A gearmotor hangs its shaft down through a plate and has to turn a vehicle's steering gear. Please design the pinion between them.

Heights in mm from the shaft's lower end. The shaft is 20 in diameter, with a 6 × 6 × 32 key from 6 to 38. The plate's underside is at 46. The steering gear has 88 teeth, module 3, 20°, no profile shift, with its face from −1 to 21, and its axis is 165 away.

Peak torque on the steering gear is 250 N m, either way, with frequent reversals. The mesh runs open, with grease, in dusty air. Nothing below the shaft may hold the pinion up, and it must not drop off. We need 40 a year.

The centre distance fixes 22 teeth: 3 × (88 + 22) / 2 = 165. The peak on the pinion is 250 / 4 = 62.5 N m, a tooth force of 1.9 kN and a root stress near 90 MPa over the 21 mm of shared face. Heat-treated 42CrMo4 bar carries that without hardening after cutting, so the pinion is turned, broached and hobbed, and nothing distorts later.

The teeth are 24 long. A 44 mm hub carries on above them to a length of 44, which leaves 2 mm under the plate and gives the whole key a seat. The key flanks see about 6.25 kN / (26 × 2.5) = 96 MPa.

An M5 thread through the hub, above the teeth, takes a set screw that bears on the key. It keeps the pinion from sliding down. The teeth are thinned by 0.2 mm, so dirt and small errors in the centre distance do not bind the mesh.

The part in build123d (millimetres):

```python
"""Steering pinion."""

import math
from build123d import *

BACKLASH = 0.1
STEER_M = 3
STEER_PINION_N = 22
STEER_BACKLASH = 0.2
STEER_SHAFT = 20
STEER_KEY = (6, 6, 32)
STEER_PINION_FACE, STEER_PINION_L = 24, 44
KEYSEAT = {4: 2.5, 6: 3.5, 8: 4, 10: 5, 12: 5}  # DIN 6885: depth in the shaft by the key's width
LEAD_IN = 0.5
X = Vector(1, 0, 0)
Z = Vector(0, 0, 1)
UP = (Align.CENTER, Align.CENTER, Align.MIN)
CUT = Mode.SUBTRACT
SIDES = (-1, 1)


def at(x, y, z, way=Z, across=None):
    """A place whose z points along way."""
    return Plane((x, y, z), x_dir=across or (Z if abs(way.X) > 0.9 else X), z_dir=way).location


def polar(radius, degrees):
    return radius * math.cos(math.radians(degrees)), radius * math.sin(math.radians(degrees))


def tip_d(module, teeth, shift=0):
    return module * (teeth + 2 + 2 * shift)


def gear_outline(module, teeth, shift=0, backlash=BACKLASH):
    """20 degree involute teeth, one of them on +x."""
    pressure, pitch_r = math.radians(20), module * teeth / 2
    base, tip, root = pitch_r * math.cos(pressure), tip_d(module, teeth, shift) / 2, pitch_r - (1.25 - shift) * module
    half = (math.pi / 2 + 2 * shift * math.tan(pressure) - backlash / module) / teeth + math.tan(pressure) - pressure
    low = max(base, root)
    radii = [low + (tip - low) * f for f in (0, 0.1, 0.35, 0.65, 1)]
    flank = [(r, math.degrees(half - math.tan(math.acos(base / r)) + math.acos(base / r))) for r in radii]
    step, foot = 360 / teeth, flank[0][1]
    edges = []
    for k in range(teeth):
        rise, fall = ([polar(r, k * step + s * a) for r, a in flank] for s in SIDES)
        edges += [Edge.make_spline([Vector(p) for p in side]) for side in (rise, fall)]
        edges += [Edge.make_line(rise[-1], fall[-1]), Edge.make_line(polar(root, k * step + foot), polar(root, (k + 1) * step - foot))]
        if root < base:
            edges += [Edge.make_line(polar(root, k * step + s * foot), side[0]) for s, side in zip(SIDES, (rise, fall))]
    return Face(Wire(edges))


def keyway(bore, key):
    """Section of the keyway in a hub, on +x."""
    with BuildSketch() as slot:
        Rectangle(bore / 2 - KEYSEAT[key[0]] + key[1] + 0.3, key[0], align=(Align.MIN, Align.CENTER))
    return slot.sketch


def hub_gear(module, teeth, shift, face, hub, length, bore, key=None, backlash=BACKLASH):
    """Teeth from z = 0 to face, the hub on to length."""
    with BuildPart() as gear:
        extrude(gear_outline(module, teeth, shift, backlash), face, dir=Z)
        Cylinder(hub / 2, length, align=UP)
        Hole(bore / 2)
        chamfer(gear.edges().filter_by(GeomType.CIRCLE).group_by(SortBy.RADIUS)[0], LEAD_IN)
        if key:
            extrude(keyway(bore, key), length, mode=CUT)
    return gear.part


with BuildPart() as pinion:
    add(hub_gear(STEER_M, STEER_PINION_N, 0, STEER_PINION_FACE, 44, STEER_PINION_L, STEER_SHAFT, STEER_KEY, STEER_BACKLASH))
    with Locations(at(0, 0, STEER_PINION_L - 9, X)):
        Cylinder(5 / 2, 30, align=UP, mode=CUT)  # M5, on the key

result = pinion.part
```
